Under a gearmotor, leads from motor, clutch and two switches meet a cable socket. This box encloses them. Datum: the motor's axis at the face of the cover plate that the box stands on; x sideways, y up, z outward.

- Cover: lower edge at y -61. M4 screws come through it at (-20, -37) and (24, -52). The switches' leads come through a grommet, 10 mm across, at (2.6, -41.3).
- Clutch housing above: down to y -26.
- Leads from above, in 4 mm sleeves, at x 0: clutch at z 28, motor at z 40.5.
- Lid: M3 screws at x -20 and 24, y -57 and -32. It carries a socket body, 14 mm across and 8 deep, at (-1, -46).
- A 100 N sideways tug on the cable acts 106 mm from the cover.
- Dust and damp; 20 a year.

The tug makes 10.6 N m at the cover, so the box is a structural post as much as an enclosure. Folded sheet would need welded-in bosses for six screws; a block of 6061 milled from both ends has them in its walls.

It is 52 x 33 mm outside, which fits between the cover's edge and the clutch housing with 2 mm to spare. It stands 47 mm high, so the lid clears the motor's leads. A room of 36 x 27 mm runs right through, open over the grommet and under the socket, with 6.5 mm corners for a stout cutter.

The end walls are 8 mm thick for the M3 and M4 threads; the long walls are only 3 mm. The pivoting edge is about 48 mm from the far M4 screw, which sees some 220 N. Two 3.8 mm holes grip the lead sleeves. Bare metal on metal would let damp creep in at the two open ends, so box and lid each go on with a film of flange sealant, which needs no groove in the 3 mm walls. Whoever takes the lid off cleans both faces and lays a new film.

The part in CadQuery (millimetres):

```python
"""Junction box. It stands on the cover's face at z = 14; the brief's heights count from there."""

import cadquery as cq

DECK_Z = 128
PITCH = {2: 0.4, 3: 0.5, 4: 0.7, 5: 0.8, 6: 1, 8: 1.25}
MOTOR_Z = 189
GEARBOX_Y = (DECK_Z - MOTOR_Z, 75)
COVER_IN = 10
COVER_T = 4
COVER_OUT = COVER_IN + COVER_T
CLUTCH_HOLES = (27, 36.2, 42)
JBOX_X = (-24, 28)
JBOX_Y = (GEARBOX_Y[0], -28)
JBOX_Z = 61
JBOX_MID = (sum(JBOX_X) / 2, sum(JBOX_Y) / 2)
JBOX_SIZE = (JBOX_X[1] - JBOX_X[0], JBOX_Y[1] - JBOX_Y[0])
JBOX_ROOM, JBOX_R, JBOX_THREAD = (36, 27), 6.5, 9
JBOX_SCREWS = [(JBOX_MID[0] + k * 22, JBOX_MID[1] - k * 7.5) for k in (-1, 1)]
LID_SCREWS = [(JBOX_MID[0] + x * 22, JBOX_MID[1] + y * 12.5) for x in (-1, 1) for y in (-1, 1)]
LEAD_HOLES, LEAD_HOLE_D = (CLUTCH_HOLES[2], 54.5), 3.8
TOP = cq.Plane((0, 0, JBOX_Z), (1, 0, 0), (0, 0, 1))
UNDERSIDE = cq.Plane((0, 0, COVER_OUT), (1, 0, 0), (0, 0, -1))


def tapped(body, size, depth, places, on):
    """Blind threads down from a plane, on a tap drill that goes three pitches further."""
    threads = cq.Workplane(on).pushPoints(places).circle(size / 2).extrude(-depth)
    drills = cq.Workplane(on).pushPoints(places).circle((size - PITCH[size]) / 2).extrude(-depth - 3 * PITCH[size])
    return body.cut(threads).cut(drills)


base = cq.Workplane("XY", origin=(*JBOX_MID, COVER_OUT))
box = base.rect(*JBOX_SIZE).extrude(JBOX_Z - COVER_OUT)
room = base.rect(*JBOX_ROOM).extrude(JBOX_Z - COVER_OUT).edges("|Z").fillet(JBOX_R)
box = box.cut(room)  # both end faces are fitted on flange sealant
box = tapped(box, 3, JBOX_THREAD, LID_SCREWS, TOP)
box = tapped(box, 4, JBOX_THREAD + 1, [(x, -y) for x, y in JBOX_SCREWS], UNDERSIDE)
leads = (
    cq.Workplane("XZ", origin=(0, JBOX_Y[1], 0))
    .pushPoints([(0, z) for z in LEAD_HOLES])
    .circle(LEAD_HOLE_D / 2)
    .extrude(5)
)

result = box.cut(leads)
```
